The shaft takes a gearbox's torque to the pulley of a rubber track on an outdoor washing robot. Two per robot, 600 a year.

Distances run outward from the middle of the gearbox, in mm.

- Gearbox: hollow shaft, bore 14, from −31.5 to 31.5, keyway 5 wide.
- Lip seal for a 20 shaft, 33 to 40.
- Inner bearing 6004 (bore 20), 66 to 78.
- Pulley of aluminium, 82 to 182, bore 22, keyway 6 wide. It must be located endways from the inner bearing.
- Loose spacer, bore 20, 182 to 186; outer bearing 6004, 186 to 198. An M8 screw with a washer clamps pulley, spacer and bearing from the outer end.
- Torque 12 N m rated, 24 peak; 30 when the brake holds.
- The track belt pulls the pulley sideways with 600 N.
- Water and grit reach everything outside the seal.

Water reaches the shaft and a lip runs on it, so it is turned from stainless 304, with two milled key seats.

The gearbox end is the thinnest. A 14 mm shaft with a key seat 5 wide and 3 deep has a torsion modulus of about 474 mm³, so the brake's 30 N m makes 63 MPa. Sideways, 600 N midway between bearings 120 mm apart gives 18 N m, or about 20 MPa at the 22 mm pulley seat.

A 26 mm collar, 4 long, stands between the inner bearing and the pulley and locates both. From there the diameters only step down towards each end, so every part goes on from its own side. The pulley seat stops 0.2 mm short of the pulley's face, and the shaft 0.3 short of the outer bearing's, so the end screw clamps the stack and not the shaft.

The pulley's key is 50 mm long: at the brake's 30 N m it presses the aluminium with about 25 MPa.

The part in build123d (millimetres):

```python
"""Drive shaft; z runs outward from its gearbox end, which lies 29 mm inward of the gearbox's middle."""

from math import hypot
from build123d import *

THIN = 2
PITCH = {3: 0.5, 4: 0.7, 5: 0.8, 6: 1, 8: 1.25, 10: 1.5}
B6004 = (20, 42, 12)
SLIP, GRIP = 0.02, 0.02  # a slip fit's seat is SLIP under size; a bearing's seat on this steel shaft is half of GRIP over
TUB_W = 344
TRACK_X = 265
TRACK_W = 100
BAY = 140  # between the track plates
INNER_X = TRACK_X - BAY / 2
HOUSING_H = 16
GEARBOX_W = 58
GEARBOX_BORE = 14
CARRIER_FLANGE, SEAL = 8, (19.9, 30, 7)
GEARBOX_X = TUB_W / 2 - THIN - CARRIER_FLANGE - GEARBOX_W / 2
SHAFT_X, SHAFT_END, PULLEY_SEAT, COLLAR = 104, 62, 22, (26, 4)
MOTOR_KEY = (5, 40, 3)
PULLEY_KEY = (6, 50, 3.5)
MOTOR_KEY_AT, PULLEY_KEY_AT = GEARBOX_X - SHAFT_X, TRACK_X - SHAFT_X


def shape_of(plane, corners, radius=0):
    """A sketch with straight sides and rounded corners."""
    if sum(a[0] * b[1] - b[0] * a[1] for a, b in zip(corners, corners[1:] + corners[:1])) < 0:
        corners = corners[::-1]
    with BuildSketch(plane) as sketch:
        Polygon(*corners, align=None)
        if radius:
            fillet(sketch.vertices(), radius)
    return sketch.sketch


def slots(plane, length, width, spots=((0, 0),), turn=0):
    with BuildSketch(plane) as sketch:
        with Locations(*spots):
            SlotOverall(length, width, rotation=turn)
    return sketch.sketch


def stepped(z, *steps, edge=0.5, inside=False):
    """The (radius, z) corners of a turned outline from its (diameter, length) steps, with every edge chamfered."""
    way, corners = -1 if inside else 1, []
    radii = [None, *(step[0] / 2 for step in steps), None]
    for k, (d, length, *own) in enumerate(steps):
        first, last = (min(own[0] if own else edge, 9 if other is None else max(way * (d / 2 - other), 0)) for other in (radii[k], radii[k + 2]))
        for corner in ((d / 2 - way * first, z), (d / 2, z + first), (d / 2, z + length - last), (d / 2 - way * last, z + length)):
            if not corners or hypot(corner[0] - corners[-1][0], corner[1] - corners[-1][1]) > 1e-6:
                corners.append(corner)
        z += length
    return corners


def spin(outline, bore=None):
    """Revolves an outline about z, less its bore."""
    for corners, mode in ((outline, Mode.ADD), (bore, Mode.SUBTRACT)):
        if corners:
            revolve(shape_of(Plane.XZ, [(0, corners[0][1]), *(c for c in corners if c[0]), (0, corners[-1][1])]), Axis.Z, mode=mode)


def drilled(at, way, d, depth, thread=0, thread_depth=0):
    """A blind hole that ends in the drill's point, with its thread at the major diameter."""
    axis = Axis(at, way)
    side = Plane(at, z_dir=way).x_dir
    mouth = [(thread / 2, 0), (thread / 2, thread_depth), (d / 2, thread_depth)] if thread else [(d / 2, 0)]
    section = shape_of(Plane(at, x_dir=side, z_dir=side.cross(axis.direction)), [(0, 0), *mouth, (d / 2, depth), (0, depth + 0.3 * d)])
    revolve(section, axis, mode=Mode.SUBTRACT)


def tap_hole(m, depth):
    """Drill, drilled depth, thread and its depth of a blind metric hole."""
    return round(m - PITCH[m], 1), depth + round(3 * PITCH[m]), m, depth


def key_seat(key, shaft, z):
    width, length, depth = key
    extrude(slots(Plane.YZ.offset(shaft / 2 - depth), length, width, [(0, z)], 90), amount=width, mode=Mode.SUBTRACT)


DOWN = (0, 0, -1)
COLLAR_AT = INNER_X + HOUSING_H - SHAFT_X
DRIVE_SHAFT = stepped(0, (GEARBOX_BORE - SLIP, SHAFT_END), (SEAL[0], COLLAR_AT - SHAFT_END - B6004[2], 1), (B6004[0] + GRIP / 2, B6004[2]), COLLAR,
                      (PULLEY_SEAT - SLIP, TRACK_W - 0.2), (B6004[0] + GRIP / 2, COLLAR[1] + B6004[2] - 0.1))
SHAFT_TAP = tap_hole(8, 17)

with BuildPart() as p:
    spin(DRIVE_SHAFT)
    key_seat(MOTOR_KEY, GEARBOX_BORE, MOTOR_KEY_AT)
    key_seat(PULLEY_KEY, PULLEY_SEAT, PULLEY_KEY_AT)
    drilled((0, 0, DRIVE_SHAFT[-1][1]), DOWN, *SHAFT_TAP)

result = p.part
```
